- Job: hold the plain bush in which the upper half of an unloading column turns.
- The bush is pressed in from above. It is 216.08 mm outside, sits in the top 136 of the housing, and has a collar of 240 that rests on the top face.
- The housing's foot stands on a flat ring, 194 inside and 256 outside, with eight 9 mm holes on a circle of 234. The top face must be 140 above that ring.
- A 12.7 plate that carries the slewing motor is joined round the outside, 124 above the foot. Its hole is cut to suit.
- Load: 1.5 kNm of tilting from the boom, doubled on rough ground.
- The column turns slowly through 270°, in dust and rain.
- The yearly number is 200.

A pressed bush needs an accurate, round seat, so this is a turned ring of mild steel. The bore is 216.0, which gives the bush 0.08 mm of interference. The ring is 140 long, with both ends faced so that the bush's collar sits square.

The outside is 236, a wall of 10 mm. The ring is welded at its foot and again to the motor's plate, and both welds pull on the bore. A wall of 3 mm, like common column tube, would follow them much more easily. The bore should still be gauged after welding.

At 236 the ring stands inside the 256 flange, which leaves a 10 mm ledge for the lower weld. The flange's eight holes cut 3.5 mm into that ledge, so the weld is laid in eight runs of about 80 mm between them. The upper end is plain and supports about two thirds of the bush's collar, whose outer 3 mm overhangs. All edges have 1 mm chamfers, which help the bush to start.

CAD program (CadQuery, mm):

```python
"""Slew housing."""

import cadquery as cq

SLEW_L = 140


def ring_profile(bore, outside, z0, z1, edge=0.5):
    """Half section of a sleeve with its four edges chamfered."""
    a, b = bore / 2, outside / 2
    return [(a + edge, z0), (b - edge, z0), (b, z0 + edge), (b, z1 - edge), (b - edge, z1), (a + edge, z1), (a, z1 - edge), (a, z0 + edge)]


def make_slew_housing():
    return (
        cq.Workplane("XZ")
        .polyline(ring_profile(216, 236, 0, SLEW_L, 1))
        .close()
        .revolve(360, (0, 0, 0), (0, 1, 0))
    )


result = make_slew_housing()
```
